We need the piece that joins a robot's left shoulder-roll drive to the drive that twists its arm. The roll axis runs fore and aft through x = z = 0 (x outward, y backward, z up). Its output face looks forward at y = -30, with six M3 threads and three 3 mm pins, 3.5 mm proud, on a 20 mm circle, the first thread along x and one pin straight up. A 54 × 1 mm disc will hide those screws.

The twist drive, 58 mm across, stands on the vertical axis x = 23, y = 0, with its 44 mm nose down. Its mounting face is at z = -108.5, with six M3 threads on 52 mm, the first along x. A bracket turns below z = -118. A plastic cover meets the arm at y = -30, with screws at x = 41, z = -12 and -28. Each drive peaks at 22 N m. Dry use, 200 a year.

Two drive faces at right angles have to stay square to each other, so I mill the arm in one piece from 7075, from the front, the back and below. A bolted angle would add screws and a joint in the load path.

The front plate is 7 mm thick. A 27 mm recess leaves 2.8 mm under the M3 heads, so they sit below the covering disc, which has its own 1 mm step. At 22 N m the three pins take 22 / (3 × 0.01) = 730 N each if friction gives nothing, or 730 / (3 × 2.8) = 87 MPa on the holes, which 7075 carries easily.

The twist drive stands on a 7.5 mm shelf with a 44 mm bore. Its screws come from below, sunk so that 4.3 mm stays under the heads, and the shelf ends 2 mm above the turning bracket. The two cover screws are sunk from the front. The front edges, except the lowest, have a 3 mm radius.

CAD program (FreeCAD, mm):

```python
"""Left upper arm."""

import math
import FreeCAD as App
import Part
from FreeCAD import Vector

ELBOW_REACH = 56
ARM_OFFSET = 23
ARM_HALF = 30
UPPER_ARM = 174
CLEAR = {2: 2.2, 2.5: 2.7, 3: 3.4, 4: 4.5, 5: 5.5, 6: 6.6}
SINK = {2: 4.3, 2.5: 5, 3: 6, 4: 7.5, 5: 9.5, 6: 11}
RING_START = 2
PIN_PROUD = 3.5

SMALL = dict(nose=44, seat=9.5, circle=52, m=3, count=6, first=0, out_circle=20, out_m=3, pin=3)
ARM_PLATE = 7
JOINT_CAP = (54, 1)
SHOULDER_DISC = 33
TWIST_DROP = UPPER_ARM - ELBOW_REACH
ARM_COVER_SCREWS = [(41, -12), (41, -28)]


def polar(d, angles):
    return [(d / 2 * math.cos(math.radians(a)), d / 2 * math.sin(math.radians(a))) for a in angles]


def facing(origin, way, down):
    """A plane whose z points that way and whose -y points down: for a drive, into its body and toward its sockets."""
    return App.Placement(origin, App.Rotation(way.cross(down), down * -1, way))


def leftward(a, b):
    """The unit normal, toward the inside, of the tangent from circle a to circle b."""
    turn = math.atan2(b[1] - a[1], b[0] - a[0]) + math.acos((b[2] - a[2]) / math.dist(a[:2], b[:2]))
    return math.cos(turn), math.sin(turn)


def belt(circles):
    """The face inside a belt laid anticlockwise round circles (u, v, radius); 0 is a sharp corner, a negative radius a hollow."""
    normals = [leftward(a, b) for a, b in zip(circles, circles[1:] + circles[:1])]
    on = lambda c, n: Vector(c[0] - c[2] * n[0], c[1] - c[2] * n[1], 0)
    edges = []
    for k, c in enumerate(circles):
        come, go = (math.atan2(n[1], n[0]) for n in (normals[k - 1], normals[k]))
        half = come + ((go - come) % math.tau if c[2] > 0 else -((come - go) % math.tau)) / 2
        if c[2]:
            edges.append(Part.Arc(on(c, normals[k - 1]), on(c, (math.cos(half), math.sin(half))), on(c, normals[k])).toShape())
        edges.append(Part.LineSegment(on(c, normals[k]), on(circles[(k + 1) % len(circles)], normals[k])).toShape())
    return Part.Face(Part.Wire(edges))


def slab(plane, face, start, end):
    solid = face.translated(Vector(0, 0, start)).extrude(Vector(0, 0, end - start))
    return solid.transformed(plane.toMatrix())


def posts(plane, spots, d, start, end):
    return [Part.makeCylinder(d / 2, abs(end - start), Vector(u, v, min(start, end))).transformed(plane.toMatrix())
            for u, v in spots]


def drill(part, plane, spots, d, start, end):
    return part.cut(posts(plane, spots, d, start, end))


def sink(part, plane, spots, m, top, seat, end):
    """Counterbored clearance holes."""
    if top != seat:
        part = drill(part, plane, spots, SINK[m], top, seat)
    return drill(part, plane, spots, CLEAR[m], seat, end)


XY, AXIS = App.Placement(), [(0, 0)]
FRONT = App.Placement(Vector(0, 0, 0), App.Rotation(Vector(1, 0, 0), 90))  # u is x, v is z, and it looks toward -y


def mount_spots(g):
    return polar(g["circle"], [g["first"] + 360 * k / g["count"] for k in range(g["count"])])


def out_spots(g, angles=range(0, 360, 60)):
    return polar(g["out_circle"], angles)


def pin_spots(g):
    return polar(g["out_circle"], (90, 210, 330))


def mount_seat(g):
    """Where the heads of a drive's screws bear, measured from its output face. On this arm they are sunk."""
    return RING_START + g["m"] + 0.2


def bolt_to(part, out, g, grip):
    """Holes of a link that lies on a drive's flange: screws with that grip, and the three pins."""
    part = drill(part, out, out_spots(g), CLEAR[g["out_m"]], -grip, 0)
    return drill(part, out, pin_spots(g), g["pin"], -PIN_PROUD - 0.5, 0)


ROLL_FLANGE = facing(Vector(0, -ARM_HALF, 0), Vector(0, 1, 0), Vector(0, 0, -1))
TWIST_CASE = facing(Vector(ARM_OFFSET, 0, -TWIST_DROP), Vector(0, 0, 1), Vector(0, 1, 0))
ARM_GRIP = ARM_PLATE - JOINT_CAP[1] - 3.2


def capped_disc(part, out):
    part = drill(part, out, AXIS, JOINT_CAP[0] + 0.4, -ARM_PLATE, JOINT_CAP[1] - ARM_PLATE)
    part = drill(part, out, AXIS, SMALL["out_circle"] + 7, -ARM_PLATE, -ARM_GRIP)
    return bolt_to(part, out, SMALL, ARM_GRIP)


def make_upper_arm():
    low, high, inner, outer = RING_START - TWIST_DROP, SMALL["seat"] - TWIST_DROP, 24, 50
    arm = slab(FRONT, belt([(0, 0, SHOULDER_DISC), (10, -48, -14), (inner, low, 0), (outer, low, 0), (19, -13, 30)]), ARM_HALF, ARM_HALF + ARM_PLATE)
    rim = [e for e in arm.Edges
           if e.CenterOfMass.y < -ARM_HALF - ARM_PLATE + 0.01 and e.CenterOfMass.z > low + 1]
    arm = arm.makeFillet(3, rim)
    arm = arm.fuse(slab(XY, belt([(ARM_OFFSET, 0, ARM_HALF), (inner - 8, -ARM_HALF, 0), (outer, -ARM_HALF, 0)]), low, high)).removeSplitter()
    arm = drill(arm, TWIST_CASE, AXIS, SMALL["nose"], RING_START, SMALL["seat"])
    arm = sink(arm, TWIST_CASE, mount_spots(SMALL), SMALL["m"], RING_START, mount_seat(SMALL), SMALL["seat"])
    arm = capped_disc(arm, ROLL_FLANGE)
    arm = sink(arm, FRONT, ARM_COVER_SCREWS, 3, ARM_HALF + ARM_PLATE, ARM_HALF + 3, ARM_HALF)
    return arm.removeSplitter()


result = make_upper_arm()
Part.show(result)
```
